A small gear motor lies on its side in a robot cleaner and has to raise a flat-bottomed bar from 3.0 to 9.5 mm above its shaft's axis in half a turn, then hold it there without current; we need 300,000 of the part that does this each year. Measured from the motor's face, the shaft is 3 mm thick and 10 mm long, with a flat to 2.5 mm that begins at 2 mm, and the bar lies from 3 to 11 mm. The motor's boss, 4 mm across, ends at 0.8 mm, and a rib between the stops, from 0.05 to 1.65 mm, has its top 2.8 mm below the axis. Fixed stops from 0.05 to 2.45 mm, with tops 1.6 mm below the axis, stand 5.9 to 8.5 mm out on both sides and should end the motion. The floor 5 mm below the axis is open from 2.2 to 8.2 mm, by 8.75 mm to the side that the shaft's underside turns toward when lifting and 7.25 mm to the other. Under it a hood hangs on the same bar, its top 18.7 mm below the bar's underside; while the bar is down, a bump in the floor can push both up until the bar stands at 9.5 mm. Lifting takes about 6 N, and the motor presses on the stops with 0.1 N m, in dusty indoor air.

A rise of 6.5 mm in half a turn is what an eccentric with half that offset gives: 3.25 mm. Its radius follows from the lowest position, 3.0 + 3.25 = 6.25 mm. At the top the eccentric's centre stands straight over the shaft, so the load has no lever and the motor can be switched off. Acetal slides well under the bar and moulds in one piece with the stop finger.

The finger points square to the offset, so it lies level on a stop at each end of the half turn. It is 3.2 mm high, 1.8 mm thick and reaches 8.5 mm. At 0.1 N m it meets the stop with 14 N, which bends it at 21 MPa at most.

The cam itself is 5 mm wide and turns through the open floor. At its low end it reaches 3.25 + 6.25 = 9.5 mm below the axis, but a bump can push the hood's top up to 18.7 - 9.5 = 9.2 mm below it. A flat hood would strike the cam 0.3 mm before the end of its travel and load the motor's shaft. The cam can't reach less far, as the same point of its rim holds the bar at 9.5 mm half a turn later. So the hood's designer is asked for a hollow in the hood's top under the cam, 0.6 mm deep, 8 mm long across the shaft and 7 mm wide along it. It leaves 9.2 + 0.6 - 9.5 = 0.3 mm of air under the cam, and 1.4 mm of the hood's 2 mm wall. A D-shaped bore, 0.03 mm under the shaft's size, presses on; its first 1.2 mm are round and wider, as the shaft's flat only starts there. A round pocket in the thick side leaves walls of 1.6 to 1.8 mm at the rim and the bore, but a lump about 5 mm thick remains on each flank. These may sink a little as they cool; the bar meets a flank only in mid-turn, so both end heights hold.

CAD program (build123d, mm):

```python
"""Lift cam. An eccentric; its finger meets a stop at each dead centre.
z runs along the shaft from 0.9 mm in front of the motor's face; with the cam at its low end, x points up."""

from build123d import *

O = (0, 0)
DRAFT = 0.6
TIGHT = 0.03  # press fit of the bore, which alone keeps the cam in its place on the shaft
MICRO_SHAFT = (3, 2.5, 10)
ROLLER_SINK = 1.5
ROLLER_LIFT = 5
CAM_R = 6.25
CAM_FINGER = (8.5, 1.6)
CAM_THROW = (ROLLER_SINK + ROLLER_LIFT) / 2


def disc(r, at=O):
    return Sketch([Face(Wire.make_circle(r, Plane((*at, 0))))])


def discs(r, places):
    return Sketch([disc(r, at).face() for at in places])


def outline(*corners):
    """A polygon; a third number rounds that corner."""
    if sum(a[0] * b[1] - a[1] * b[0] for a, b in zip(corners, corners[1:] + corners[:1])) < 0:
        corners = corners[::-1]
    face = Face(Wire.make_polygon([(c[0], c[1], 0) for c in corners]))
    for c in corners:
        if len(c) > 2 and c[2]:
            face = face.fillet_2d(c[2], [face.vertices().sort_by_distance((c[0], c[1], 0))[0]])
    return Sketch([face])


def rect(x0, x1, y0, y1, r=0):
    return outline((x0, y0, r), (x1, y0, r), (x1, y1, r), (x0, y1, r))


def flatted(d, across):
    return disc(d / 2) - rect(across - d / 2, d, -d, d)


def prism(sketch, z0, z1, lean=DRAFT, on=Plane.XY):
    """The sketch, true at z0, drawn to z1 with its sides leaning in."""
    solids = extrude(Pos(0, 0, z0) * sketch, abs(z1 - z0), dir=(0, 0, z1 - z0), clean=False, mode=Mode.PRIVATE).solids()
    if lean:
        neutral = Plane((0, 0, z0), z_dir=(0, 0, z1 - z0))
        solids = [s.draft([f for f in s.faces() if abs(f.normal_at().Z) < 0.5], neutral, lean) for s in solids]
    return Part([on * s for s in solids])


def pad(sketch, z0, z1, lean=DRAFT, on=Plane.XY):
    add(prism(sketch, z0, z1, lean, on))


def plate(sketch, z0, z1, on=Plane.XY):
    add(prism(sketch, z0, z1, 0, on))


def pocket(sketch, mouth, floor, lean=DRAFT, on=Plane.XY):
    add(prism(sketch, mouth, floor, lean, on), mode=Mode.SUBTRACT)


def cut(sketch, z0, z1, on=Plane.XY):
    pocket(sketch, z0, z1, 0, on)


def holes(d, places, z0, z1, on=Plane.XY):
    cut(discs(d / 2, places), z0, z1, on)


reach, half = CAM_FINGER
with BuildPart() as cam:
    pad(disc(CAM_R, (-CAM_THROW, 0)), 1.8, 6.8)
    plate(disc(2.5) + rect(-half, half, -reach, 0, 0.6), 0, 1.8)
    pocket(disc(2.3, (-CAM_THROW - 2.3, 0)), 6.8, 3.3)
    cut(flatted(MICRO_SHAFT[0] - TIGHT, MICRO_SHAFT[1] - TIGHT), 0, 6.8)
    holes(MICRO_SHAFT[0] + 0.1, [O], 0, 1.2)  # lead-in; the shaft's flat starts behind it

result = cam.part
```
